The drive that raises a surgical robot's arm gives up to 195 N m, which this pulley passes from its cables into the shoulder's cradle. Take the cradle's side face as datum. The pulley is centred on a 45 mm trunnion, and fixed by four M8 threads on an 84 mm circle and a 10 mm dowel at 42 mm radius. The driving capstan, 34 mm in diameter, lies 152 mm below the axis, with its cables in a plane 22 mm from the datum; at least 6.5:1 is wanted. On the capstan's axis a 110 mm wheel reaches out to 12 mm from the datum. The yoke's cheek stands at 48 mm and carries two rubber stops, 10 mm high, which something at 112 mm radius must meet. A plastic hood is screwed on at 30 mm from the datum, at three points on a 62 mm radius. The joint moves 46° between stops. 300 a year.

Torque and the capstan's distance fix the diameter. A 250 mm rim gives (250 + 1.5) / 34 = 7.4:1, and still clears the capstan, as 125 + 17 = 142 mm is less than 152. The cables then pull with 195 / 0.126 = 1,550 N.

The capstan's own wheel would foul a flat disc on the cradle. A hub of 110 mm, 14 mm high, lifts the rim 2 mm past it. The rim is 16 mm thick and ends at 30 mm, where the hood is screwed on.

The joint moves only 46°, so the two cable ends can sit 170° apart, one in each face, with a 15 mm horn and an M6 tensioning thread each. A 10 mm hole at 112 mm radius takes the hardened stop pin.

I turn it from a slice of 6061 bar, then mill the notches and seven 40 mm lightening holes. The M8 heads are sunk 10 mm, so that they stay under the hood.

CAD program (CadQuery, mm):

```python
"""J2 pulley."""

import math
import cadquery as cq

J2_SPAN = (-10, 30)
SLIP = 0.04
LEAD_IN = 0.5


def polar(radius, angle, centre=(0, 0)):
    return centre[0] + radius * math.cos(math.radians(angle)), centre[1] + radius * math.sin(math.radians(angle))


HORN, WAY_CUTTER = 10, 4  # a horn's radius in cable diameters
CABLE = 1.5
ADJUSTER, LUG, INSET, SUNK, ROOM = 6, 10, 5.5, 4.5, 4.5
J2_PULLEY, J2_PULLEY_Z, J2_DOWEL = 250, (14, 30), (0, -42)
J2_STOP_R, J2_PIN = 112, -100
J2_WRAP = 85
HOOD_SCREWS = [polar(62, angle) for angle in (16, 69, 122)]

hub, top = J2_PULLEY_Z
bore, boss, rim = 45 / 2, 110 / 2, J2_PULLEY / 2

pulley = (
    cq.Workplane("XZ")
    .polyline([
        (bore, LEAD_IN), (bore + LEAD_IN, 0),
        (boss - LEAD_IN, 0), (boss, LEAD_IN),
        (boss, hub),
        (rim - LEAD_IN, hub), (rim, hub + LEAD_IN),
        (rim, top - LEAD_IN), (rim - LEAD_IN, top),
        (bore + LEAD_IN, top), (bore, top - LEAD_IN),
    ])
    .close()
    .revolve(360, (0, 0), (0, 1))
)

pulley = (
    pulley.faces(">Z").workplane(origin=(0, 0, top))
    .polarArray(42, 45, 360, 4).cboreHole(9, 15, 10)
    .polarArray(90, 105, 270, 7).hole(40)
    .pushPoints([J2_DOWEL]).hole(10.05)
    .pushPoints([polar(J2_STOP_R, J2_PIN)]).hole(10)
)

# Tapped holes; a blind one is drilled three pitches deeper.
size, depth, core, deep = 4, 10, 3.3, 12.1
tapped = (
    cq.Workplane("XZ")
    .polyline([(0, 0), (size / 2, 0), (size / 2, -depth), (core / 2, -depth), (core / 2, -deep), (0, -deep - 0.3 * core)])
    .close()
    .revolve(360, (0, 0), (0, 1))
)
for x, y in HOOD_SCREWS:
    pulley = pulley.cut(tapped.translate((x, y, top)))

# The two notches beside a lug: over the horn, and round the screw's head.
r, half = WAY_CUTTER / 2, LUG / 2
horn, axis = HORN * CABLE, rim - INSET
angle = math.degrees(math.asin((axis - CABLE / 2 - horn) / (rim - horn)))
floor, outer, way_depth = axis - ROOM, rim + 2 * r, SUNK + ROOM
spoke = [(y / math.tan(math.radians(angle)), y) for y in (floor, outer)]
far = -math.sqrt(rim * rim - floor * floor) - r

over = (
    cq.Workplane("XY")
    .polyline([(half, outer), (half, floor), *spoke])
    .close()
    .extrude(-way_depth)
    .cut(cq.Workplane("XY").pushPoints([polar(rim - horn, angle)]).circle(horn + SLIP / 2).extrude(-way_depth))
    .faces("<Y").edges("|Z").fillet(r)
)
head = (
    cq.Workplane("XY")
    .box(-half - far, outer - floor, way_depth, centered=False)
    .translate((far, floor, -way_depth))
    .faces("<Y").edges(">X").fillet(r)
)
screw = cq.Workplane("YZ", origin=(-half - 0.5, axis, -SUNK)).circle(ADJUSTER / 2).extrude(LUG + 1)

# One end in each face of the wheel.
pinion = -90 - sum(J2_SPAN) / 2
for z, flip in zip(J2_PULLEY_Z, (180, 0)):
    frame = (
        cq.Location((0, 0, z))
        * cq.Location((0, 0, 0), (0, 0, 1), pinion)
        * cq.Location((0, 0, 0), (1, 0, 0), flip)
        * cq.Location((0, 0, 0), (0, 0, 1), J2_WRAP - angle)
    )
    for tool in (over, head, screw):
        pulley = pulley.cut(cq.Workplane(obj=tool.val().moved(frame)))

result = pulley
```
